A robot's telescopic arm has a fixed round tube, 58 mm across, and an outer tube that slides along it. Please design the piece in the outer tube's mouth that guides it on the round one. Heights run from the lower stop, z = 0, where this piece meets the arm's foot when the telescope is in.

The outer tube begins at z = 8. Its octagonal bore is 66 mm across the flats, but 63.6 across the slanting ones in the four corners, with a keyway 18 wide in each of these corners, out to radius 37.3. Countersunk M4 x 10 holes lie on those four diagonals at z = 31. At full stroke a piston inside lands on this piece at z = 45.

It must hold a slit guide ring (58 x 61 x 12) and a wiper (58 x 63 x 3). The ring carries up to 1.85 kN sideways. The counter-support is inside the tube, above, so the lower the ring sits, the lower that force. The drive can push against either stop with 1,200 N. Rain and grit reach the mouth. 80 a year.

The ring belongs as near the mouth as the wiper allows. The wiper takes the first 3 mm, and the ring's closed groove starts at z = 5, partly outside the tube. The ring then sees 1,850 N / (58 x 12 mm) = 2.7 MPa, which suits filled PTFE. The rest of the bore is 59 mm, so metal never touches the round tube.

On the flats only 3.25 mm of wall is left, too little for a thread. Four lugs therefore reach into the keyways, where the M4 screws find 7.5 mm of wall. On each flat the body stands 0.25 mm clear of the tube, and epoxy fills that gap, so the screws don't carry the bending alone.

A collar outside the tube takes the lower stop, and the top face at z = 45 takes the upper one. The octagon and its lugs call for milling, from 6061-T6; a disc cutter makes the groove.

CAD program (FreeCAD, mm):

```python
"""Telescope bush. Carries the wiper, and the guide ring in a closed groove; its top meets the piston at full stroke. The lower stop, z = 0 in the brief, lies at z = 70 here."""

import math
import FreeCAD as App
import Part
from FreeCAD import Vector

STROKE = 290
HUB_TOP = 60
FOOT_T = 10
INNER_D = 58
INNER_TOP = 405
BUSH_COLLAR = (70, 6)
OUTER_W, OUTER_CORNER, OUTER_WALL, OUTER_Z0 = 72, 15, 3, 78
BORE_CORNER = 21
BEDDING = 0.25
GUIDE_D = 61
GUIDE_L = 12
GUIDE_Z = 75
WIPER_L = 3


def outline(points):
    """A polygon; a third number rounds that corner."""
    corners = [Vector(x, y, 0) for x, y, r in points]
    arcs = []
    for k, p in enumerate(corners):
        r = points[k][2]
        u = (corners[k - 1] - p).normalize()
        v = (corners[(k + 1) % len(corners)] - p).normalize()
        half = u.getAngle(v) / 2
        reach = r / math.tan(half)
        middle = p + (u + v).normalize() * (r / math.sin(half) - r)
        arcs.append((p + u * reach, middle, p + v * reach))
    edges = []
    for k, (start, middle, end) in enumerate(arcs):
        edges.append(Part.LineSegment(arcs[k - 1][2], start).toShape())
        edges.append(Part.Arc(start, middle, end).toShape())
    return Part.Face(Part.Wire(edges))


def in_corners(*points):
    """Four copies of points that lie along x, one set toward each corner of the outer tube."""
    turned = []
    for angle in range(45, 360, 90):
        c, s = math.cos(math.radians(angle)), math.sin(math.radians(angle))
        turned += [(c * x - s * y, s * x + c * y, r) for x, y, r in points]
    return turned


def corner_flat(width, corner):
    """Distance from the axis and half length of an octagon's corner sides."""
    return (width - corner) / math.sqrt(2), corner / math.sqrt(2)


def pad(face, z0, z1):
    """The face, extruded from z0 to z1."""
    return face.translated(Vector(0, 0, z0)).extrude(Vector(0, 0, z1 - z0))


def disc(d, z0, z1):
    return Part.makeCylinder(d / 2, z1 - z0, Vector(0, 0, z0))


INNER_Z0 = HUB_TOP + FOOT_T
OUTER_DIAGONAL = (OUTER_W - OUTER_CORNER) / math.sqrt(2)
BUSH_TOP, BORE_HALF, KEYWAY_R = INNER_TOP - STROKE, OUTER_W / 2 - OUTER_WALL, OUTER_DIAGONAL - OUTER_WALL

# Collar, with a chamfer at its foot
collar_top = INNER_Z0 + BUSH_COLLAR[1]
collar_r = BUSH_COLLAR[0] / 2
chamfer = Part.makeCone(collar_r - 1, collar_r, 1, Vector(0, 0, INNER_Z0))
collar = disc(BUSH_COLLAR[0], INNER_Z0 + 1, collar_top)

# Flange under the end of the outer tube
d, h = corner_flat(OUTER_W - 1, OUTER_CORNER)
flange = pad(outline(in_corners((d, -h, 6), (d, h, 6))), collar_top, OUTER_Z0)

# Core in the outer tube, with a key toward each corner and a radius in each hollow corner
d, h = corner_flat(2 * (BORE_HALF - BEDDING), BORE_CORNER - BEDDING * (2 - math.sqrt(2)))
key_r = KEYWAY_R - BEDDING
core = pad(outline(in_corners(
    (d, -h, 2), (d, -5.5, 4.2), (key_r, -5.5, 1),
    (key_r, 5.5, 1), (d, 5.5, 4.2), (d, h, 2),
)), OUTER_Z0, BUSH_TOP)

bush = chamfer.fuse(collar).fuse(flange).fuse(core).removeSplitter()

# Bore, guide ring groove and wiper seat
bush = bush.cut(disc(INNER_D + 1, INNER_Z0, BUSH_TOP))
bush = bush.cut(disc(GUIDE_D, GUIDE_Z, GUIDE_Z + GUIDE_L + 0.2))
bush = bush.cut(disc(INNER_D + 5, INNER_Z0, INNER_Z0 + WIPER_L))

# Screw holes, one through each key
for angle in range(45, 360, 90):
    outward = Vector(math.cos(math.radians(angle)), math.sin(math.radians(angle)), 0)
    start = outward * (OUTER_DIAGONAL - 2 - 12) + Vector(0, 0, OUTER_Z0 + 23)
    bush = bush.cut(Part.makeCylinder(4 / 2, 12, start, outward))

result = bush.removeSplitter()
Part.show(result)
```
